A field rover shows its name and its team on both sides and at the rear, on plates that can be changed.

- Each sits flat on a painted aluminium beam with four M3 threads, 153 mm apart across and 48 mm up. Measure from the middle of these four.
- On the sides, the beam's top edge is 60 mm above and its end 95 mm away.
- At the rear, the beam's lower edge is 37 mm below, and a towing lug stands 94 mm to one side.
- Button-head screws, heads 5.7 mm in diameter.
- No load but wind, knocks and washing; sun, dust and rain.
- People brush past, so no sharp corners.
- Nine a year, with lettering that may differ.

With nine a year and changing lettering, a flat plate cut straight from a file is enough. I laser cut it from 2.28 mm 6061 sheet and tumble it to take off the sharp edges. Bare aluminium doesn't rust and needs no paint.

A blank plate would show neither name nor team, so it carries two lines of capitals, within the middle 140 × 50 mm to stay clear of the screw heads: engraved 0.3 mm deep after tumbling, and filled with black outdoor enamel. The letters are 20 mm high, and smaller in a line of more than eight. I haven't been given the wording, so ROVER and TEAM hold its place: type in each plate's own two lines before its file goes out.

The plate is 165 × 60 mm, which puts each screw 6 mm from two edges. The 5.7 mm heads then stay about 3 mm inside the outline. It also fits the tightest place, at the rear: 7 mm remain to the beam's lower edge and about 11 mm to the lug.

The corners have a 5 mm radius for passing sleeves and hands. The holes are 3.4 mm, so the plate goes on even if the threads are slightly out.

The part in CadQuery (millimetres):

```python
"""Name plate."""

import math

import cadquery as cq

SHEET_2 = 2.28
CLEAR = {2.5: 2.9, 3: 3.4, 4: 4.5, 5: 5.5, 6: 6.6, 8: 9, 10: 11, 12: 12.5}
NAME_PLATE = (165, 60)
NAME_PLATE_SCREWS = (153, 48)
LETTERING = ("ROVER", "TEAM")  # they hold the place of this plate's own name and team, in capitals
LETTER_FIELD, LETTER_DEPTH = (140, 50), 0.3
LETTER_PITCH = 16  # less in a long line
# each letter's strokes run from key to key of a telephone's keypad: 1 is at its top left, 9 at its bottom right
STROKES = {" ": "", "-": "46", "A": "74269 46", "B": "7125697 45", "C": "3179", "D": "712687", "E": "3179 45", "F": "317 45",
           "G": "317965", "H": "17 39 46", "I": "28", "J": "3974", "K": "17 349", "L": "179", "M": "71539", "N": "7193", "O": "13971",
           "P": "71364", "Q": "13971 59", "R": "71364 59", "S": "324687", "T": "13 28", "U": "1793", "V": "183", "W": "17593",
           "X": "19 37", "Y": "153 58", "Z": "1379", "0": "13971", "1": "428", "2": "136479", "3": "1397 56", "4": "146 39",
           "5": "314697", "6": "317964", "7": "138", "8": "13971 46", "9": "641397"}


def write(sketch, line, y):
    """Draws a line of letters in a sketch, centred at the height y."""
    pitch = min(LETTER_PITCH, LETTER_FIELD[0] / len(line))
    for k, letter in enumerate(line):
        x = (k - (len(line) - 1) / 2) * pitch
        for stroke in STROKES[letter].split():
            ends = [(x + ((int(key) - 1) % 3 - 1) * 0.3 * pitch, y + (1 - (int(key) - 1) // 3) * 0.55 * pitch) for key in stroke]
            for (ax, ay), (bx, by) in zip(ends, ends[1:]):
                length = math.hypot(bx - ax, by - ay)
                angle = math.degrees(math.atan2(by - ay, bx - ax))
                sketch.push([((ax + bx) / 2, (ay + by) / 2)]).rect(length + 0.15 * pitch, 0.15 * pitch, angle)


size = NAME_PLATE
radius = 5
m = 3
screws = NAME_PLATE_SCREWS

lettering = cq.Sketch()
for line, y in zip(LETTERING, (LETTER_FIELD[1] / 4, -LETTER_FIELD[1] / 4)):
    write(lettering, line, y)
lettering.reset().clean()

result = (
    cq.Workplane("XY")
    .rect(*size)
    .extrude(SHEET_2)
    .edges("|Z")
    .fillet(radius)
    .faces(">Z")
    .workplane(origin=(0, 0, SHEET_2))
    .rarray(*screws, 2, 2)
    .hole(CLEAR[m])
    .faces(">Z")
    .workplane(origin=(0, 0, SHEET_2))
    .placeSketch(lettering)
    .cutBlind(-LETTER_DEPTH)  # engraved, then filled with enamel
)
```
